A robot's wrist must come off its forearm as one unit. This part joins the two.

Datum: the drive axis on the wrist's top face, seen from the forearm; y runs along the wrist's pitch axis.

- Wrist: face 140 × 216 mm, long in y; M8 threads at x = −48, 0, 48 and y = ±80; 8 mm dowels at (−24, 80) and (24, −80). Its grease room opens in this face, 55 × 88 mm about the datum, long in y.
- Forearm end: six M10 threads on a 96 mm circle, the first on x; 8 mm dowels at (0, ±48). Its body reaches 62 mm from the axis in y.
- Bearing sleeve between them: 54 mm across up to 13 mm height, then a 72 mm flange up to 17.5; four M4 at (±16, ±27).
- An emergency stop bends the joint with 2.4 kN m, in the plane of y and the drive axis.
- The wrist's grease must stay in. 20 a year.

The two bolt patterns don't match, and a plate between them lets each side keep its own. It is screwed to the forearm first, by six M10 whose heads are sunk 10.5 mm into the wrist's side. The wrist then hangs on six M8 put in from the forearm's side. At y = ±80 their heads clear the forearm's body, so a key reaches them and the wrist comes off alone.

The 2.4 kN m pull with 2,400 / (6 × 0.08) = 5 kN on each M8, and with about 14 kN on the worst M10. Both stay below the screws' preload.

The thickness is 18 mm, so the sleeve's flange lies 0.5 mm below the surface in a 74 mm recess. At 136 × 208 mm the outline stays just inside the wrist's face and covers its grease room. Four of the M10 holes and the sleeve's seat open into that room, so bare metal won't keep the grease in: flange sealant goes on both faces of the plate and under the sleeve's flange.

I mill it from 6061 plate in two set-ups. At each joint one dowel hole fits closely and the other has 0.1 or 0.2 mm of play.

The part in FreeCAD (millimetres):

```python
"""Wrist plate."""

import math
import FreeCAD as App
import Part
from FreeCAD import Vector

QUILL_NOSE = (54, 13)
QUILL_FLANGE = (72, 17.5)
QUILL_SCREWS = (32, 54)
WRIST_PLATE_T, WRIST_PLATE, WRIST_PCD, WRIST_SCREWS = 18, (136, 208), 96, (48, 80)
CLEARANCE = {3: 3.4, 4: 4.5, 5: 5.5, 6: 6.6, 8: 9, 10: 11, 12: 13.5, 16: 17.5}
COUNTERBORE = {4: 8, 5: 9.5, 6: 11, 8: 14, 10: 17.5, 12: 19, 16: 26}
PZ = Vector(0, 0, 1)
NZ = Vector(0, 0, -1)


def reamed(way, spots, d, depth):
    return [Part.makeCylinder(d / 2, depth + 1, p + way * 0.5, -way) for p in spots]


def clear(way, spots, m, depth, sunk=0):
    tools = reamed(way, spots, CLEARANCE[m], depth)
    if sunk:
        tools += [Part.makeCylinder(COUNTERBORE[m] / 2, sunk + 0.5, p + way * 0.5, -way) for p in spots]
    return tools


def doweled(way, spots, d, depth, play):
    """The holes that go over two dowels: the first places the piece, and the second, with play for the scatter of the pitch, clocks it."""
    return [tool for p, size in zip(spots, (d, d + play)) for tool in reamed(way, [p], size, depth)]


def polar(r, angle):
    return r * math.cos(math.radians(angle)), r * math.sin(math.radians(angle))


def ring(pcd, count, start=0):
    return [polar(pcd / 2, start + 360 * k / count) for k in range(count)]


def corners(a, b):
    return [(i * a / 2, j * b / 2) for i, j in ((1, 1), (-1, 1), (-1, -1), (1, -1))]


def row(pitch, count):
    return [pitch * (k - (count - 1) / 2) for k in range(count)]


def from_top(points):
    """Mirrors points that are given as seen from the wrist, since the plate is drawn as seen from the forearm."""
    return [(-y, z) for y, z in points]


def on_z(z, points):
    return [Vector(a, b, z) for a, b in points]


def rod(d, z0, z1):
    return Part.makeCylinder(d / 2, abs(z1 - z0), Vector(0, 0, min(z0, z1)))


def seat(d, z, depth, lead=0.5):
    """A bore from the face at z, with a lead-in; a negative depth goes down."""
    s = math.copysign(1, depth)
    return [rod(d, z, z + depth),
            Part.makeCone(d / 2 + lead, d / 2, lead, Vector(0, 0, z), Vector(0, 0, s))]


def rounded(a, b, r, t):
    plate = Part.makeBox(a, b, t, Vector(-a / 2, -b / 2, 0))
    upright = [e for e in plate.Edges if e.BoundBox.ZLength > t / 2]
    return plate.makeFillet(r, upright)


END_BOLTS, END_PINS = ring(WRIST_PCD, 6), ring(WRIST_PCD, 2, 90)
FORK_SCREWS = [(y, z) for y in row(WRIST_SCREWS[0], 3) for z in (-WRIST_SCREWS[1], WRIST_SCREWS[1])]
FORK_PINS = [(24, WRIST_SCREWS[1]), (-24, -WRIST_SCREWS[1])]
WRIST_PLATE_BELOW = [*clear(NZ, on_z(0, END_BOLTS), 10, WRIST_PLATE_T, 10.5),
                     *(h for pins, play in ((END_PINS, 0.2), (FORK_PINS, 0.1)) for h in doweled(NZ, on_z(0, from_top(pins)), 8, WRIST_PLATE_T, play))]
WRIST_PLATE_ABOVE = clear(PZ, on_z(WRIST_PLATE_T, FORK_SCREWS), 8, WRIST_PLATE_T)
WRIST_PLATE_QUILL = clear(NZ, on_z(0, corners(*QUILL_SCREWS)), 4, QUILL_NOSE[1])
QUILL_RECESS = QUILL_FLANGE[0] + 2

p = rounded(*WRIST_PLATE, 26, WRIST_PLATE_T)
p = p.cut(rod(QUILL_RECESS, QUILL_NOSE[1], WRIST_PLATE_T))
for tool in seat(QUILL_NOSE[0], QUILL_NOSE[1], -QUILL_NOSE[1]):
    p = p.cut(tool)
for tool in [*WRIST_PLATE_BELOW, *WRIST_PLATE_ABOVE, *WRIST_PLATE_QUILL]:
    p = p.cut(tool)

result = p
Part.show(result)
```
